The encoder on the back of a 60 mm motor needs a lid that keeps fingers and tools out, to IP30. Heights are from the motor's rear face, on which the lid stands. A broken locating ring there is 49.9 mm across and 1.5 mm high. Two M2.5 x 8 screws with 5 mm heads enter threads in that face, on a 41 mm circle at 135° and 315°. Inside are a 47 mm circuit board up to 5.1 mm, notched round the screws, a reader up to 15.1 mm, and a shaft end turning at 18 mm. At 0° a cable leaves through a rubber bush, 7.2 mm wide and centred at 10 mm height, that must be trapped as the lid closes. The lid may reach 38 mm back. It is taken off for repairs; 3,000 a year.

Screw wells, columns and a cable notch in one thin shell suit die casting in A380. The only machining is a faced rim and two drilled holes.

The shell is 54 mm across with a 1.8 mm wall at the rim, which leaves 0.25 mm of play round the locating ring. Drafts of 1° outside and 1.9° inside thicken the wall toward the closed end. At 27.5 mm long, with a 2 mm end, it leaves 7.5 mm behind the turning shaft.

Long screws through the end would be an alternative. Instead, wells 5.8 mm wide are cored down inside two columns to 3 mm above the rim. The short M2.5 screws clamp there and still have 5 mm in the thread. The columns grow out of the wall, so they fill well.

The cable notch is open at the rim. The bush is laid on the cable first, and the cover slides over it and traps its lips on both sides of the wall.

The part in CadQuery (millimetres):

```python
"""Encoder cover."""

import math
import cadquery as cq

CLEAR_HOLE = {2.5: 2.9, 3: 3.4, 4: 4.5}
DRAFT = 1
POST_PCD = 41
COVER_ANGLES = (135, 315)
COVER_D = 54
COVER_L = 27.5
COVER_WALL = 1.8
COVER_END = 2
COVER_R = 0.8
COVER_CORE_DRAFT = 1.9
COVER_SEAT = 3  # under the screws' heads
WELL_D = 5.8
COLUMN_D = 8.8
COLUMN_R = 2
CABLE_OUT_Z = 10
CABLE_OUT_W = 7.2


def tan(degrees):
    return math.tan(math.radians(degrees))


def polar(radius, degrees):
    return (radius * math.cos(math.radians(degrees)), radius * math.sin(math.radians(degrees)))


COVER_SCREWS = [polar(POST_PCD / 2, a) for a in COVER_ANGLES]


def cable_notch(inner, outer):
    return (
        cq.Workplane("XY")
        .center((inner + outer) / 2, 0)
        .rect(outer - inner, CABLE_OUT_W + 2 * CABLE_OUT_Z * tan(DRAFT))
        .extrude(CABLE_OUT_Z + CABLE_OUT_W / 2, taper=DRAFT)
    )


def cover_room():
    """The inside, round the two columns that grow from the wall."""
    inside = COVER_D / 2 - COVER_WALL
    column_x = POST_PCD / 2 + COLUMN_D / 2
    # drawn with the columns on the X axis, then turned to the screws
    plan = (
        cq.Sketch()
        .circle(inside)
        .push([(column_x, 0), (-column_x, 0)])
        .slot(COLUMN_D, COLUMN_D, mode="s")
        .reset()
        .vertices()
        .filter(lambda v: v.Center().Length > inside - 0.1)
        .fillet(COLUMN_R)
        .reset()
    )
    return (
        cq.Workplane("XY")
        .placeSketch(plan)
        .extrude(COVER_L - COVER_END, taper=COVER_CORE_DRAFT)
        .faces(">Z")
        .edges()
        .fillet(COVER_R)
        .rotate((0, 0, 0), (0, 0, 1), COVER_ANGLES[0])
    )


def cover_body():
    """As cast."""
    outer = COVER_D / 2
    # wells for the screws, cored from the back
    wells = (
        cq.Workplane("XY", origin=(0, 0, COVER_SEAT))
        .pushPoints(COVER_SCREWS)
        .circle(WELL_D / 2)
        .extrude(COVER_L, taper=-COVER_CORE_DRAFT)
    )
    return (
        cq.Workplane("XY")
        .circle(outer)
        .extrude(COVER_L, taper=DRAFT)
        .faces(">Z")
        .edges()
        .fillet(COVER_R)
        .cut(cover_room())
        .cut(wells)
        .cut(cable_notch(outer - 2 * COVER_WALL, outer + 1))
    )


screw_holes = (
    cq.Workplane("XY")
    .pushPoints(COVER_SCREWS)
    .circle(CLEAR_HOLE[2.5] / 2)
    .extrude(COVER_L)
)

result = cover_body().cut(screw_holes)
```
